Scale and cover film for the control panel of a steam steriliser. It is glued to a flat steel face of 116 × 582 mm. Datum: centre of that face, y up.

- Gauge at y = 237: 62 mm case. Its 68 mm bezel seals on the film.
- Pressure control at y = 165 and timer at y = 96: 10 mm bushes, with nuts 16 mm across flats tightened onto the film. Beside each bush, at x = 13, the steel has a 3.2 mm hole that must be closed against spills. A 3 mm peg on the control sits in it and ends 0.1 mm below the steel's face.
- Breaker nose, 35.6 × 45 mm, at y = -179.
- Knobs: 31 mm across for pressure, 33 mm for time.
- Timer: 60 minutes over 270°, symmetrical about upright, readable to 2 minutes.
- Pressure: the travel from upright to its end at 160° clockwise is to be marked in quarters.
- Marks must survive daily wiping with disinfectant. 1,500 a year.

Wiping would wear a surface print, so the marks are engraved. The film is 0.8 mm polycarbonate and the lines are 0.3 mm deep, which leaves 0.5 mm under them. One laser engraves the scales and cuts the outline and openings in the same setting, so they stay in line, and no die is needed for 1,500 a year.

The timer has 31 marks, 9° apart. With 60 minutes over 270°, each step is 2 minutes. Every fifth mark is 5 mm long instead of 3, and so counts tens. The pressure scale has five marks, 40° apart. All marks start 18 mm from the shaft, outside both knobs.

At 112 × 576 mm the film keeps 2 to 3 mm inside the flat area, so its edge doesn't lift over the bends. The openings are 62.6 mm, 10.4 mm and 36.6 × 46 mm. The gauge's bezel covers the edge of the largest one. There is no opening for the pegs: the film runs across their holes and closes them.

The part in CadQuery (millimetres):

```python
"""Fascia."""

import cadquery as cq

FASCIA_W, FASCIA_H, FASCIA_T = 112, 576, 0.8
GAUGE_Y, PRESSURE_Y, TIMER_Y, BREAKER_Y = 237, 165, 96, -179
GAUGE_D = 62
BUSH_D = 10
TIMER_TURN, PRESSURE_TURN = (-135, 135), (-110, 160)  # degrees clockwise from upright
PANEL_HOLES = [(GAUGE_Y, GAUGE_D + 0.6), (PRESSURE_Y, BUSH_D + 0.4), (TIMER_Y, BUSH_D + 0.4)]
TICKS = [(TIMER_Y, TIMER_TURN[0] + 9 * k, 18, 23 if k % 5 == 0 else 21) for k in range(31)] + [(PRESSURE_Y, PRESSURE_TURN[1] * k / 4, 18, 25) for k in range(5)]
MODULE = 17.8
NOSE_H = 45
BREAKER_WINDOW = (2 * MODULE + 1, NOSE_H + 1)

fascia = cq.Workplane("XY").box(FASCIA_W, FASCIA_H, FASCIA_T, centered=(True, True, False))
for y, d in PANEL_HOLES:
    fascia = fascia.faces(">Z").workplane(origin=(0, y, 0)).hole(d)
fascia = fascia.faces(">Z").workplane(origin=(0, BREAKER_Y, 0)).rect(*BREAKER_WINDOW).cutThruAll()

for y, a, r0, r1 in TICKS:
    tick = (
        cq.Workplane("XY")
        .box(r1 - r0, 0.3, 0.3, centered=(False, True, False))
        .translate((r0, 0, FASCIA_T - 0.3))
        .rotate((0, 0, 0), (0, 0, 1), 90 - a)
        .translate((0, y, 0))
    )
    fascia = fascia.cut(tick)

result = fascia
```
